A push-pull link between a servo's crank and the lever that swings a robot's shoulder.

Requirements:
- Pivots 35 mm apart, axes parallel.
- Crank and lever lie on the same side of the link, with their faces in one plane, z = 0; the link is on the +z side and needs running clearance.
- At each pivot a 9.98 mm metal bush ends at z = 0.2, and an M8 screw reaches z = 7.2. The screw must clamp the bush to metal in the link.
- The bushes stop the link from moving away from the crank. Toward it, the link must stop within 0.5 mm, touching only the inner ring of the crank's bearing: 10 mm bore, 12.9 mm outside, 5 mm wide, its face at z = −1.2 in a 17 mm hole, the shield round it 0.3 mm deeper. The lever's bearing is the same and lies at the same depth.
- Load 110 N along the link, both ways, indoors.
- 100 a year.

The load runs along the link, so I print it flat in PETG and the pull follows the layers. The body is 15 mm wide and 5.5 mm thick, 1.5 mm clear of the crank and the lever.

Both neighbours are on one side, so both 14 mm bosses are too. They end at z = 0.2, where each bush lands on an M8 heat-set insert, 6 mm long. The screw's force stays in metal. The holes run through, because the screw tips pass the far face by 0.2 mm. Beside each insert about 2.2 × 6 mm of plastic remains on either hand, 27 mm² in all: 110 / 27 = 4 MPa. But the load acts in the middle of the bearings, at z = −3.7, which is 6.9 mm from the middle of that section, and bends the link. If the bearings don't resist tilting at all, this adds 110 × 6.9 / (2 × 2.2 × 6² / 6) = 29 MPa. The sum is 33 MPa, against about 45 MPa for PETG along its layers: it holds, but only 1.4 times over.

At the crank's end a collar stands 1 mm beyond the boss, round the bush. It reaches z = −0.8, so the link floats 0.4 mm before the collar meets the bearing's inner ring. Its 10.4 mm bore clears the bush. At 13.2 mm outside it overhangs the ring by 0.15 mm all round, but the shield there lies 0.3 mm deeper and stays untouched.

The part in FreeCAD (millimetres):

```python
"""Swing link. Both its bushes enter from one side and hold it one way; the other way, a collar meets the inner ring of the crank's bearing.

Here z = 0 is the near face of the link's body: the faces of the crank and the lever lie at z = -1.5. The crank's pivot is at x = 0."""

import FreeCAD as App
import Part
from FreeCAD import Vector

M8_CLEAR = 8.4
M8_INSERT_HOLE = 9.5
M8_INSERT_LENGTH = 6
LEAD_IN = 0.4
GAP = 1.5  # between the link's body and the faces of the crank and the lever
BOSS_D, SLIDE = 14, 0.2  # a boss ends this far short of the face of the crank or the lever
BUSH_CHAMFER = 0.3
LINK_WIDTH, LINK_THICK, LINK_ROUND = 15, 5.5, 2
COLLAR_BORE, COLLAR_HEIGHT = 10.4, 1  # round the bush at the crank's end of the swing link
SWING_BAR = 35  # crank, link and lever alike


def stadium(r, length):
    """The face that joins a circle at the origin to one at x = length."""
    return Part.Face(Part.Wire([
        Part.Arc(Vector(0, r, 0), Vector(-r, 0, 0), Vector(0, -r, 0)).toShape(),
        Part.LineSegment(Vector(0, -r, 0), Vector(length, -r, 0)).toShape(),
        Part.Arc(Vector(length, -r, 0), Vector(length + r, 0, 0), Vector(length, r, 0)).toShape(),
        Part.LineSegment(Vector(length, r, 0), Vector(0, r, 0)).toShape(),
    ]))


def boss(end, height):
    """Round a pivot's insert; it rises from the point "end"."""
    r = BOSS_D / 2
    lead_in = Part.makeCone(r - LEAD_IN, r, LEAD_IN, end)
    return lead_in.fuse(Part.makeCylinder(r, height - LEAD_IN, end + Vector(0, 0, LEAD_IN)))


def pivot_hole(end, depth):
    """From a boss's end: an M8 insert on its shoulder, and room for the screw's tip."""
    r = M8_INSERT_HOLE / 2
    mouth = Part.makeCone(r + 0.3, r, 0.3, end)
    seat = Part.makeCylinder(r, M8_INSERT_LENGTH, end)
    tip = Part.makeCylinder(M8_CLEAR / 2, depth, end)
    return mouth.multiFuse([seat, tip])


LINK_BOSS = GAP - SLIDE
LINK_BOSSES = [Vector(x, 0, -LINK_BOSS) for x in (0, SWING_BAR)]  # the crank's end first


def link(length):
    """An insert goes into each eye from the end of its boss, down to a shoulder."""
    body = stadium(LINK_WIDTH / 2, length).extrude(Vector(0, 0, LINK_THICK))
    rims = [e for e in body.Edges if abs(e.CenterOfMass.z - LINK_THICK / 2) > LINK_THICK / 4]
    body = body.makeFillet(LINK_ROUND, rims)
    body = body.multiFuse([boss(end, LINK_BOSS + LINK_ROUND) for end in LINK_BOSSES]).removeSplitter()
    for end in LINK_BOSSES:
        body = body.cut(pivot_hole(end, LINK_BOSS + LINK_THICK))
    return body


bore, rim = COLLAR_BORE / 2, BOSS_D / 2 - LEAD_IN
collar_end = LINK_BOSSES[0] - Vector(0, 0, COLLAR_HEIGHT)
collar = Part.makeCylinder(rim, COLLAR_HEIGHT, collar_end)
collar = collar.cut(Part.makeCylinder(bore, COLLAR_HEIGHT, collar_end))
collar = collar.cut(Part.makeCone(bore + BUSH_CHAMFER, bore, BUSH_CHAMFER, collar_end))

result = link(SWING_BAR).fuse(collar).removeSplitter()
Part.show(result)
```
